On a cargo drone's landing gear, a cross brace ties two leaning legs together. We need the fitting that joins brace to leg, for one diagonal pair of corners: 100 a year.

Datum: the point where both axes cross; x runs along the brace, and the leg's upper part lies in the x-y plane, 73.5° from +x toward +y.

The leg is a 30 mm tube with two 4.5 mm cross holes, 14 mm either side of the datum. They are square to the leg but not quite to the x-y plane: toward -z they lean 4.2° toward the brace. The brace is a 22 mm tube that begins at x 20, with a 4.5 mm hole along z at x 42.

The fitting slides on from the leg's upper end, over anodised tube. A hard landing pulls 1.1 kN along the brace. It gets wet and muddy.

Two tubes at 73.5°, with holes that lean another 4.2°, would need several set-ups on a mill. Printed in PA12 the angles cost nothing, and the plastic doesn't scratch the leg as it slides down.

A 38 mm sleeve, 52 long, surrounds the leg. Its bore is 30.5, which leaves 0.25 mm a side for sliding and 3.75 mm of wall. The brace's pull bears mostly on this wall; only 1.1 x cos 73.5° = 0.31 kN runs along the leg, and two M4 bolts take it.

The neck is 30 mm thick and reaches to x 54. The brace sits 34 mm deep in a 22.5 mm bore, which ends at x 20. Its bolt takes the whole pull. Small round pads thicken the wall there to 4.75 mm, so bearing is 1,100 / (2 x 4.75 x 4) = 29 MPa, and 12 mm of plastic lies beyond the hole's centre.

The pads also give heads and nuts a flat seat. The bolts work as shear pins, with nuts run up only until they touch, since PA12 would creep under a tight one.

CAD program (FreeCAD, mm):

```python
"""Mirrored brace tee."""

import math
import FreeCAD as App
import Part
from FreeCAD import Vector

CLEAR = {3: 3.4, 4: 4.5, 5: 5.5, 6: 6.6, 8: 9, 12: 13.5}
LEAN, RAKE = 17, 14
LEG_D = 30
BRACE_D = 22
BRACE_START = 20
BRACE_BOLT = 42
TEE_D, TEE_L, TEE_NECK_D, TEE_NECK_L, TEE_BOLTS = 38, 52, 30, 54, 14
BOTH = (1, -1)
X = Vector(1, 0, 0)
Z = Vector(0, 0, 1)

LEG_WAY = Vector(0, -math.sin(math.radians(RAKE)), math.cos(math.radians(RAKE)))
LEG_ACROSS = X.cross(LEG_WAY)


def through(d, length, point, way):
    """A cylinder centred on the point, with its axis along the way."""
    return Part.makeCylinder(d / 2, length, point - way * (length / 2), way)


def tee():
    """The brace leaves along x. The bolts are shear pins: their lock nuts are run up only until they touch."""
    lean = App.Rotation(Vector(0, 1, 0), -LEAN)
    leg_up = lean.multVec(LEG_WAY)
    inward = Vector(-1, 0, 0)
    normal = inward.cross(leg_up)
    normal.normalize()
    side = normal.cross(inward)
    up, across = (
        Vector(way.dot(inward), way.dot(side), way.dot(normal))
        for way in (leg_up, lean.multVec(LEG_ACROSS))
    )
    origin = Vector(0, 0, 0)
    bolts = [up * (s * TEE_BOLTS) for s in BOTH]
    brace_bolt = Vector(BRACE_BOLT, 0, 0)

    fitting = through(TEE_D, TEE_L, origin, up)
    fitting = fitting.multiFuse(
        [Part.makeCylinder(TEE_NECK_D / 2, TEE_NECK_L, origin, X)]
        + [through(10, TEE_D + 1, bolt, across) for bolt in bolts]
        + [through(10, TEE_NECK_D + 2, brace_bolt, Z)]
    ).removeSplitter()

    holes = [
        through(LEG_D + 0.5, 2 * TEE_L, origin, up),
        Part.makeCylinder((BRACE_D + 0.5) / 2, TEE_NECK_L - BRACE_START, Vector(BRACE_START, 0, 0), X),
    ]
    holes += [through(CLEAR[4], 2 * TEE_D, bolt, across) for bolt in bolts]
    holes.append(through(CLEAR[4], 2 * TEE_D, brace_bolt, Z))
    for hole in holes:
        fitting = fitting.cut(hole)
    return fitting.removeSplitter()


result = tee().mirror(Vector(0, 0, 0), Z)
Part.show(result)
```
